The left rear rotor pod of a drone needs its skin. The motors are held by a metal beam inside, so the skin carries only air and handling loads.

Datum: the pod's axis, and distances back from the front propeller's plane. End rings, 68 mm outside, meet the skin at 14.5 and 189.5 mm. Their 65.2 mm spigots reach 15 mm inside, with three screws 11 mm in: at the front end one at the bottom and two 60° to each side of the top, at the back end the same upside down.

The beam is 24 mm wide, from 46 to 160 mm, with its flat underside 20 mm below the axis and an M3 thread there at 92 mm. A 17 mm tube enters from the inboard side at 112 mm, 5 mm below the axis, after the skin is on. Nothing inside reaches beyond 29 mm radius or 27 mm above the axis. The motors are 37.3 mm across, on seats 29 mm wide and 28 mm high, and the propellers go on after the skin.

A flush cover on top, 1.2 mm thick, spans 32 to 146 mm and 28° to each side, with 2.2 mm screws at 37 and 141 mm. We need 24 a year.

Since the tube comes later, the skin can be one closed cylinder that slides over the finished motor beam. That avoids a seam along the pod. It is printed in PA12, 175 mm long, 68 mm outside with a 1.2 mm wall, which leaves 0.2 mm round the end rings' spigots.

Two rails rise from the floor to the beam's underside. Lips 3 mm high stand 0.2 mm off its sides for part of their length, so the skin can't roll on the beam. One M3 screw from below, through a 6.6 mm post at 92 mm, holds it.

The tube's hole is 17.6 mm, 0.3 mm clear all round, so the tube never loads the skin. A 5 mm port lies in the outboard side.

On top a rebate takes the cover flush, with 0.3 mm at its ends, on a ledge with two screw bosses. Three 2.4 mm holes at each end take the rings' screws.

CAD program (CadQuery, mm):

```python
"""Rear pod shell left."""

import math
import cadquery as cq

WALL = 1.2
PLAY = 0.2
LID_GAP = 0.3
STATION, OFFSET, KEEL = 112, 5, -20
TUBE_D = 16.99
POD_R = 34
POD_Y = (7.5, 196.5)
RING_LONG = 7
RING_SCREW_IN = 11
RING_SCREW_ANGLES, POD_PORT_Y, POD_SCREW_Y = (180, 60, -60), 117, 92  # angles from the top at the front end, from the bottom at the back end
MOUNT_W = 24
POD_HATCH_Y, POD_HATCH_ANGLE, POD_HATCH_SCREW_IN = (32, 146), 28, 5  # the cover on top: its ends, half its angle, and its screws' distance from its ends
X, Y, Z = cq.Vector(1, 0, 0), cq.Vector(0, 1, 0), cq.Vector(0, 0, 1)
PILOT = {2.2: 1.7, 2.9: 2.3, 3.5: 2.8}  # for thread-forming screws
SHELL_Y = (POD_Y[0] + RING_LONG, POD_Y[1] - RING_LONG)


def radial(angle):
    return cq.Vector(math.sin(math.radians(angle)), 0, math.cos(math.radians(angle)))


def boss(point, way, d, length):
    return cq.Workplane(cq.Plane(origin=point, normal=way)).circle(d / 2).extrude(length)


def sector(rs, ys, half_angle):
    """A piece of a ring about the y axis, centred on the top."""
    start = radial(-half_angle)
    return (
        cq.Workplane(cq.Plane(origin=(0, 0, 0), xDir=start, normal=start.cross(Y)))
        .moveTo(rs[0], ys[0])
        .rect(rs[1] - rs[0], ys[1] - ys[0], centered=False)
        .revolve(2 * half_angle, (0, 0, 0), (0, 1, 0))
    )


inside, (front, back), edge = POD_R - WALL, POD_HATCH_Y, MOUNT_W / 2 + PLAY

# rails with a lip, for the mount's underside
rail_x, lip_x = edge + (WALL - 2) / 2, edge + WALL / 2
rails = (
    cq.Workplane("XY", origin=(0, 0, -POD_R))
    .pushPoints([(rail_x, 100), (-rail_x, 100)])
    .rect(WALL + 2, 100)
    .extrude(KEEL + POD_R)
)
lips = (
    cq.Workplane("XY", origin=(0, 0, KEEL))
    .pushPoints([(lip_x, 75), (-lip_x, 75)])
    .rect(WALL, 50)
    .extrude(3)
)
floor = (
    rails.union(lips)
    .union(boss((0, POD_SCREW_Y, KEEL), -Z, 6.6, POD_R))
    .intersect(boss((0, 0, 0), Y, 2 * POD_R - WALL, POD_Y[1]))
)

shell = (
    cq.Workplane(cq.Plane(origin=(0, SHELL_Y[0], 0), xDir=radial(-40), normal=Y))
    .circle(POD_R)
    .circle(inside)
    .extrude(SHELL_Y[1] - SHELL_Y[0])
    .union(floor)
)

# Rebate for the hatch
shell = shell.union(sector((inside - WALL, inside + 0.5), (front - 1.5, back + 1.5), POD_HATCH_ANGLE + 3))
shell = shell.cut(sector((inside - 3, POD_R + 1), (front + 9, back - 9), POD_HATCH_ANGLE - 4))
for y in (front + POD_HATCH_SCREW_IN, back - POD_HATCH_SCREW_IN):
    shell = shell.union(boss((0, y, POD_R - 2), -Z, 6, 4))
    shell = shell.cut(boss((0, y, POD_R), -Z, PILOT[2.2], 8))
shell = shell.cut(sector((inside, POD_R + 1), (front - LID_GAP, back + LID_GAP), POD_HATCH_ANGLE + 0.5))

shell = shell.cut(boss((0, POD_SCREW_Y, 0), -Z, 3.4, POD_R + 1))
shell = shell.cut(boss((0, STATION, -OFFSET), -X, TUBE_D + 0.6, POD_R + 1))
shell = shell.cut(boss((0, POD_PORT_Y, 0), X, 5, POD_R + 1))

for y, turn in ((SHELL_Y[0] + RING_SCREW_IN, 0), (SHELL_Y[1] - RING_SCREW_IN, 180)):
    for angle in RING_SCREW_ANGLES:
        out = radial(angle + turn)
        shell = shell.cut(boss(out * (POD_R + 1) + Y * y, -out, 2.4, 4))

result = shell
```
